A gear motor has to be held upright between the two decks of a small classroom robot car, without play, by a part that pupils fit by hand. The motor offers a flat face with two 3 mm through holes, 8.75 mm above and below the centre, for M2.5 bolts; the decks are 1.5 mm sheet, held 23 mm apart by screwed posts, and each has two slots 1.6 x 5.8 mm with 0.5 mm corner radii, long sides in line, centred 5.3 mm either side of the holes' line. A held wheel puts 0.196 N m into the part about an axis square to the motor's face, nothing may stand proud of the decks' outer faces, and 10,000 are needed a year.

The torque acts in the plane of the motor's face, so a flat plate takes it edge-on and needs no bend. Over the 23 mm between the decks it gives 0.196 / 0.023 = 8.5 N at each end, which is little for 1.5 mm aluminium 5052-H32. That thickness also suits the 1.6 mm slots. The blank is pierced and stamped, with the tips' chamfers coined in the press, then lightly tumbled and anodised. Tumbling rounds the tabs' long edges too: at 0.05 mm about half of their wedge in the slots is left, and at 0.11 mm none, so 0.05 mm is the limit.

- **Tabs:** two at each end, with outer edges 16 mm apart. They narrow by 0.4 mm a side toward the tip and wedge about 0.04 mm into the slots' round corners, which centres the part and removes play.
- **Tips:** 26 mm apart, flush with the decks, with 0.25 mm chamfers to find the slots.
- **Shoulders:** 23.1 mm apart, 0.1 mm more than the posts, so the post screws clamp the part.
- **Bolt holes:** 2.7 mm, close to the M2.5 bolts.

CAD program (CadQuery, mm):

```python
"""Motor bracket, drawn lying flat: y is upright in the car, and the origin is midway between the bolt holes, on one face."""

import cadquery as cq

PLATE_T = 1.5
POST_L = 23
BRACKET_W = 16
TAB_W = 5
TAB_R = 0.5
BRACKET_HOLE = 2.7
BRACKET_PINCH, TAB_TAPER, TAB_LEAD_IN = 0.1, 0.4, 0.25
BOLT_PITCH = 17.5


def bracket_blank():
    """Body between the plates, with two tapered tabs at each end."""
    outer, inner, shoulder, tip = BRACKET_W / 2, BRACKET_W / 2 - TAB_W, (POST_L + BRACKET_PINCH) / 2, POST_L / 2 + PLATE_T
    tab = [(outer, shoulder), (outer - TAB_TAPER, tip), (inner + TAB_TAPER, tip), (inner, shoulder)]
    top = tab + [(-x, y) for x, y in reversed(tab)]
    return (
        cq.Workplane("XY")
        .polyline(top + [(-x, -y) for x, y in top])
        .close()
        .extrude(PLATE_T)
        .edges("|Z")
        .fillet(TAB_R)
        .faces(">Z")
        .workplane(origin=(0, 0, 0))
        .pushPoints([(0, -BOLT_PITCH / 2), (0, BOLT_PITCH / 2)])
        .hole(BRACKET_HOLE)
    )


# the tabs' tips are coined to a chamfer, and lead into the slots
side = (
    cq.Workplane("XY")
    .box(2 * BRACKET_W, POST_L + 2 * PLATE_T, PLATE_T, centered=(True, True, False))
    .edges("|X")
    .chamfer(TAB_LEAD_IN)
)

result = bracket_blank().intersect(side)
```
